The engine cage of our mower stands on four legs, and each needs a foot that can be taken off the chassis for engine work. That makes 1,200 feet a year.

Put the datum at the leg's centre, on the chassis ledge.
- The leg is an upright tube, 36 mm across with a 1.5 mm wall, closed at the bottom by your part.
- The ledge is 3 mm steel sheet. It has one 13 mm hole, 70 mm ahead of the leg, and ends 30 mm outboard of it.

A branch can push the cage's top sideways with 500 N. At each foot that comes to 125 N sideways and 150 N up or down; the cage's top corners carry the bending. The feet sit in wet clippings.

Uplift bends the foot between leg and bolt, and the sideways load tries to turn it about its one bolt, whose clamping has to hold it. A flat plate does the job: 5 mm S235, laser cut, welded under the leg and coated with the cage.

It is 56 mm wide, so its outer edge stays 2 mm inside the ledge's. Lengthwise it runs from 25 mm ahead of the bolt to 36 mm behind the leg's centre, 131 mm in all. That gives room for a weld right round the tube, and spreads the load over the thin ledge.

The check, across the bolt's hole, where the bending is greatest: 150 N × 70 mm = 10.5 N m on (56 − 13) × 5²/6 = 179 mm³, or 59 MPa. That is a quarter of the steel's 235 MPa yield.

One 13 mm hole takes an M12 bolt, which comes out with hand tools. An 8 mm hole under the leg vents the tube while it is welded, as the plate would otherwise seal it.

The part in OpenSCAD (millimetres):

```openscad
// Cage foot.

$fn = 96;

FOOT_T = 5;
FOOT_BOLT = 70;
eps = 0.01;

module hole(x, d) {
    translate([x, 0, -eps])
        cylinder(d = d, h = FOOT_T + 2 * eps);
}

module window(x0, x1, y0, y1, r) {
    translate([x0 + r, y0 + r])
        offset(r = r)
            square([x1 - x0 - 2 * r, y1 - y0 - 2 * r]);
}

difference() {
    linear_extrude(height = FOOT_T)
        window(-FOOT_BOLT - 25, 36, -28, 28, 4);
    hole(-FOOT_BOLT, 13);
    hole(0, 8);  // vents the leg's tube
}
```
